Inside a robot's base, two electronics stacks have to stand over the casters' seats. One bracket design should serve both stacks, which makes 1,600 a year.

Datum: the floor plate's top, at the bracket's centre. The floor plate has M4 threads at (±112, ±34). The caster's seat below takes up x = ±86 and 27 mm of height. The mounting face must be 76 mm up, where the cable runs expect the sockets.

One stack is a motor driver, M3 at (±68, ±25), with a computer above it on M3 standoffs at (±82, ±38); together 1.1 kg. The other is a 176 × 88 mm circuit board on M3 standoffs at (±82, ±38) and (0, ±38). Everything is screwed down from above, with no access underneath. It is dry in there, and the robot bumps over door sills.

Both stacks fit one hat-shaped bracket if it carries both hole patterns, and one part number is cheaper than two. It is cut by laser and bent four times from galvanised sheet, which needs no paint in a dry place.

The legs stand 190 mm apart inside, 9 mm clear of the caster's seat on each side. The top's upper face is 76 mm above the floor plate. The feet have 4.5 mm holes at (±112, ±34), outside the legs, where a key reaches them from above.

Nobody can hold a nut below, so the ten M3 positions are tapped in the sheet. That settles the thickness: 3 mm gives M3 six turns. At 1.1 kg the load is small. The top is 96 mm wide, which leaves 10 mm from the outer screws to the edge, and has an opening of 90 × 50 mm in its middle.

The model, in OpenSCAD:

```openscad
// Electronics bracket.

$fn = 96;
eps = 0.01;

BRACKET = [3, 190, 73, 26, 96];  // thickness, span, height, foot, width
BRACKET_FEET = [for (x = [-112, 112], y = [-34, 34]) [x, y]];
STACK_HOLES = [for (x = [-82, 82], y = [-38, 38]) [x, y]];
DRIVER_HOLES = [for (x = [-68, 68], y = [-25, 25]) [x, y]];
POWER_BOARD_HOLES = concat(STACK_HOLES, [for (y = [-38, 38]) [0, y]]);
CLEAR_M4 = 4.5;

// Points of a quarter-turn bend, from angle a0 to angle a1.
function arc(centre, r, a0, a1, steps = $fn / 4) =
    [for (i = [0:steps]) let (a = a0 + (a1 - a0) * i / steps)
        centre + r * [cos(a), sin(a)]];

// A bent sheet: a top, two legs and two feet that stand on z = 0; the span lies along x.
module hat(size) {
    t = size[0];
    span = size[1];
    height = size[2];
    foot = size[3];
    width = size[4];

    a = span / 2;
    top_bend = [a - t, height - t];
    foot_bend = [a + 2 * t, 2 * t];
    right = concat(
        arc(top_bend, t, 90, 0),
        arc(foot_bend, 2 * t, 180, 270),
        [[a + foot, 0], [a + foot, t]],
        arc(foot_bend, t, 270, 180),
        arc(top_bend, 2 * t, 0, 90)
    );
    left = [for (i = [len(right) - 1:-1:0]) [-right[i][0], right[i][1]]];

    rotate([90, 0, 0])
        linear_extrude(height = width, center = true)
            polygon(concat(right, left));
}

// Round holes of one diameter.
module holes(d, centres) {
    for (p = centres)
        translate(p) circle(d = d);
}

module rounded_rectangle(x, y, r) {
    offset(r = r) square([x - 2 * r, y - 2 * r], center = true);
}

difference() {
    hat(BRACKET);
    translate([0, 0, -eps])
        linear_extrude(height = BRACKET[2] + BRACKET[0] + 2 * eps) {
            holes(CLEAR_M4, BRACKET_FEET);
            holes(3, concat(POWER_BOARD_HOLES, DRIVER_HOLES));
            rounded_rectangle(90, 50, 10);
        }
}
```
